A toy dog's hind leg rocks about 10° each way on a fixed axis. We need the piece that carries the leg and takes the drive. Distances run outward along that axis from the toy's middle plane.

- Gearbox wall at 8.65 mm; from it a 3 mm steel axle stands out to 15 mm.
- Trunk shell: a collar from 24 to 28.5 mm, with a bore of 8.4 mm that narrows slightly outward. Its end toward the gearbox is a flat ring, 9.2 mm across inside and 11 mm outside.
- Leg: hub face at 33.6 mm, square socket of 5.85 mm ending at 39.9. A 2.3 x 8 tapping screw reaches in to 34.1.
- Drive: an acetal rod whose eye, 4.8 mm bore, lies from 11.65 to 15.65 mm, 14 mm above the axis. It must stay on.
- Loads: 20 N fore-and-aft at the sole, 53 mm below the axis, so 76 N at the rod; up to about 45 N upward.
- Both sides alike; 400,000 yearly.

The leg is held at two places well apart: a bore on the axle near the gearbox, and the stem in the trunk's collar. That spacing keeps the paw from wobbling. Nylon suits both bearings and the acetal rod, and is moulded in one piece.

The arm is 2.6 mm thick and carries a 4.6 mm peg for the rod. Under 76 N the peg's root sees 76 × 2.15/9.3 = 18 MPa. The peg ends 0.15 mm beyond the rod and has a pilot hole, so a washer-head screw retains the rod without pinching it.

Three ribs along the stem end 0.2 mm short of the collar and take outward thrust; the gearbox wall takes the inward.

The stem is 8 mm across at the leg, cored through, and ends in a 5.8 mm square. In torsion that square sees about 25 MPa, which is close for moist nylon and must be tested.

The part in build123d (millimetres):

```python
"""Hind carrier. It runs on the axle and in the shell's collar; the link is screwed on the peg of its arm."""

import math
from build123d import *

ARM = 14
STRUT = 1.2
DRAFT = 0.6
LEAD_IN = 0.4
GAP = 0.15  # between mouldings that meet
PLAY, SLACK = 0.15, 0.2  # a moulding on a steel pin, and on another moulding
PILOT = 1.8
SCREW = 8
COLLAR_X = 24
LEG_X = 40.3
HUB_IN = -6.7
KEY = 5.8
KEY_CORNER = 0.6
KEY_TOP = -0.4
CASE_IN = 7.7
CASE_WALL = 0.95
CASE_OUT = CASE_IN + CASE_WALL
CRANK_X = (15.8, 24.9)
LINK_X = (11.65, 15.65)
LINK_PEG = 4.6
STEM_D = 8
HIND_ARM, THRUST_RIBS, THRUST_R = (9.6, 7), (30, 90, 150), 5.6  # the arm's hub and end; the ribs run on the shell's collar
AXLE = 3
AXLE_LENGTH = 30


def tan(degrees):
    return math.tan(math.radians(degrees))


def polar(at, length, degrees):
    return at[0] + length * math.cos(math.radians(degrees)), at[1] + length * math.sin(math.radians(degrees))


KEY_SHOULDER, KEY_END = LEG_X + HUB_IN, LEG_X + KEY_TOP
BORE_END = KEY_END - SCREW - 0.5
HIND_X = CASE_OUT + 0.25


def cone(plane, d, length, draft=DRAFT, corner=0):
    """d across on the plane, where its edge may be rounded, and wider by the draft along its normal."""
    solid = Solid.make_cone(d / 2, d / 2 + length * tan(draft), length, plane) if draft else Solid.make_cylinder(d / 2, length, plane)
    return solid.fillet(corner, solid.faces().sort_by(Axis(plane.origin, plane.z_dir))[0].edges()) if corner else solid


def pilot(at, way, depth):
    """The hole in which a screw cuts its thread, from its mouth inward."""
    return cone(Plane(at, z_dir=way), PILOT + 0.1, depth, -DRAFT)


def lead_in(plane, d):
    """The chamfer at the mouth of a hole that runs along the plane's normal."""
    return Solid.make_cone(d / 2 + 2 * LEAD_IN, d / 2 - LEAD_IN, 3 * LEAD_IN, plane.offset(-LEAD_IN))


def peg(plane, d, length):
    """d across on the plane, narrower by the draft along its normal, and chamfered at the tip."""
    tip = d / 2 - length * tan(DRAFT)
    return plane.location * turned((0, 0), (d / 2, 0), (tip, length - LEAD_IN), (tip - LEAD_IN, length), (0, length))


def wedge(plane, long, wide, length, draft=DRAFT):
    """long by wide on the plane, and larger by the draft along its normal."""
    grown = 2 * length * tan(draft)
    with BuildPart() as blade:
        with BuildSketch(plane.offset(length).reverse()):
            Rectangle(long + grown, wide + grown)
        extrude(amount=length, taper=draft)
    return blade.part


def turned(*profile):
    """A polygon of (radius, z), revolved about z; a corner's third number is its radius."""
    with BuildPart() as piece:
        with BuildSketch(Plane.XZ) as section:
            Polygon(*[corner[:2] for corner in profile], align=None)
            for r, z, radius in [corner for corner in profile if len(corner) > 2]:
                fillet(section.vertices().sort_by_distance((r, z, 0))[0], radius)
        revolve(axis=Axis.Z)
    return piece.part


def key(plane, size, length):
    """The square with round corners that turns a leg: size across at its tip, on the plane."""
    with BuildPart() as square:
        with BuildSketch(plane.offset(length).reverse()):
            grown = length * tan(DRAFT)
            RectangleRounded(size + 2 * grown, size + 2 * grown, KEY_CORNER + (size - KEY) / 2 + grown)
        extrude(amount=length, taper=DRAFT)
    return square.part


def stem(root, turn=0):
    """A carrier's stem, which ends in the square for the leg."""
    with BuildPart() as piece:
        add(cone(Plane((0, 0, KEY_SHOULDER), z_dir=(0, 0, -1)), STEM_D, KEY_SHOULDER - root))
        add(key(Plane.XY.offset(KEY_END).rotated((0, 0, turn)).reverse(), KEY, KEY_END - KEY_SHOULDER))
        chamfer(piece.edges().group_by(Axis.Z)[-1], LEAD_IN)
        add(pilot((0, 0, KEY_END), (0, 0, -1), KEY_END - BORE_END + 0.5), mode=Mode.SUBTRACT)
    return piece.part


(hub, end), face, floor = HIND_ARM, LINK_X[0] - GAP, AXLE_LENGTH / 2 + SLACK
with BuildPart() as piece:
    add(stem(face))
    with BuildSketch(Plane.XY.offset(HIND_X)):
        Circle(hub / 2)
        Polygon((-hub / 2, 0), (hub / 2, 0), (end / 2, ARM), (-end / 2, ARM), align=None)
        with Locations((0, ARM)):
            Circle(end / 2)
    extrude(amount=face - HIND_X, dir=(0, 0, 1))
    add(peg(Plane((0, ARM, face)), LINK_PEG, CRANK_X[0] - face))
    for turn in THRUST_RIBS:
        top = Plane((*polar((0, 0), THRUST_R - 1, turn), COLLAR_X - SLACK), (*polar((0, 0), 1, turn), 0), (0, 0, -1))
        add(wedge(top, 2, STRUT, COLLAR_X - SLACK - HIND_X))
    add([pilot((0, ARM, CRANK_X[0]), (0, 0, -1), CRANK_X[0]), lead_in(Plane.XY.offset(HIND_X), AXLE + PLAY),
         cone(Plane((0, 0, floor), z_dir=(0, 0, -1)), AXLE + PLAY, floor), cone(Plane.XY.offset(floor), AXLE - 0.2, BORE_END - floor, -DRAFT)], mode=Mode.SUBTRACT)

result = piece.part
```
